- Takes the drive off a small brushed motor and turns the first wheel of a gear train.
- Datum: the motor's front face. The shaft is Ø0.8 mm, knurled from 1.0 to 2.7 mm, with 12 teeth and a 0.68 mm root.
- Mating wheel: 57 teeth, module 0.2, 20 degrees, shift -0.55, on an axis 6.5 mm away. Its teeth lie from 1.78 to 2.68 mm.
- It turns in a round chamber of Ø2.7 mm that ends at 2.9 mm.
- Motor: 31,000 rpm free, 6.6 mN m at stall.
- The ratio wanted is a little over 7:1.
- Greased, in a sealed case.
- The shop's finest hob is module 0.3.
- 50,000 a year.

Eight teeth against 57 give 7.1:1 at the 6.5 mm centre distance. At stall they carry 6.6 / 0.8 = 8.3 N.

Module 0.2 is finer than the hobs, so the pinion comes from drawn brass wire that already has the teeth. It is then drilled, parted off and tumbled.

At 20 degrees, eight teeth need a shift of at least 0.53 to avoid undercut, so I use 0.55. The shift narrows the tips. Taking 0.1 module off the addendum keeps a land on them and makes the outside diameter 2.18 mm, which clears the chamber.

The 0.7 mm bore is pressed over the 0.8 mm knurl, which bites into the brass and drives it. About 0.26 mm of metal is left between the knurl and the tooth roots. The pinion is 1.7 mm long, as long as the knurl, and covers the wheel's full face.

The model, in build123d:

```python
"""Motor pinion. Origin: the middle of its end toward the motor, 1.0 mm in front of the motor's front face; +z points away from the motor."""

import collections
import math
from build123d import *

Mesh = collections.namedtuple("Mesh", "module pinion wheel angle shift tip_cut backlash")
MESH_1 = Mesh(0.2, 8, 57, 20, 0.55, 0.1, 0.04)  # finer than the hobs, so the pinion's teeth are drawn
PINION_BACKLASH = 0.005  # off each pinion's teeth, whose tips are narrow; the rest of a mesh's backlash comes off its wheel
MOTOR_PINION_L, MOTOR_PINION_BORE = 1.7, 0.7
ON_BASE = (Align.CENTER, Align.CENTER, Align.MIN)


def level(z):
    return Plane.XY.offset(z)


def shift_of(mesh, teeth):
    return mesh.shift if teeth == mesh.pinion else -mesh.shift


def backlash_of(mesh, teeth):
    return PINION_BACKLASH if teeth == mesh.pinion else round(mesh.backlash - PINION_BACKLASH, 3)


def tip_diameter(mesh, teeth):
    return mesh.module * (teeth + 2 + 2 * shift_of(mesh, teeth) - 2 * mesh.tip_cut * (teeth == mesh.pinion))


def teeth_plan(mesh, teeth, z=0.0, over=0.0):
    """Involute teeth of a mesh's pinion or wheel at height z, the first one on +x; over: drawn so far past the tips."""
    module, shift = mesh.module, shift_of(mesh, teeth)
    pressure, pitch_r = math.radians(mesh.angle), module * teeth / 2
    base_r, root_r = pitch_r * math.cos(pressure), pitch_r + module * (shift - 1.25)
    tip_r = tip_diameter(mesh, teeth) / 2 + over
    thickness = module * (math.pi / 2 + 2 * shift * math.tan(pressure)) - backlash_of(mesh, teeth)
    involute = lambda a: math.tan(a) - a
    half = lambda r: thickness / (2 * pitch_r) + involute(pressure) - involute(math.acos(min(base_r / r, 1)))
    point = lambda r, a: (r * math.cos(a), r * math.sin(a))
    radii, step = [root_r + (tip_r - root_r) * k / 5 for k in range(6)], 2 * math.pi / teeth
    with BuildSketch(level(z)) as plan:
        with BuildLine():
            for middle in (k * step for k in range(teeth)):
                rising = [point(r, middle - half(r)) for r in radii]
                falling = [point(r, middle + half(r)) for r in reversed(radii)]
                Spline(rising)
                ThreePointArc(rising[-1], point(tip_r, middle), falling[0])
                Spline(falling)
                ThreePointArc(falling[-1], point(root_r, middle + step / 2), point(root_r, middle + step - half(root_r)))
        make_face()
    return plan.sketch


with BuildPart() as gear:
    extrude(teeth_plan(MESH_1, MESH_1.pinion), amount=MOTOR_PINION_L)
    Cylinder(MOTOR_PINION_BORE / 2, MOTOR_PINION_L, align=ON_BASE, mode=Mode.SUBTRACT)

result = gear.part
```
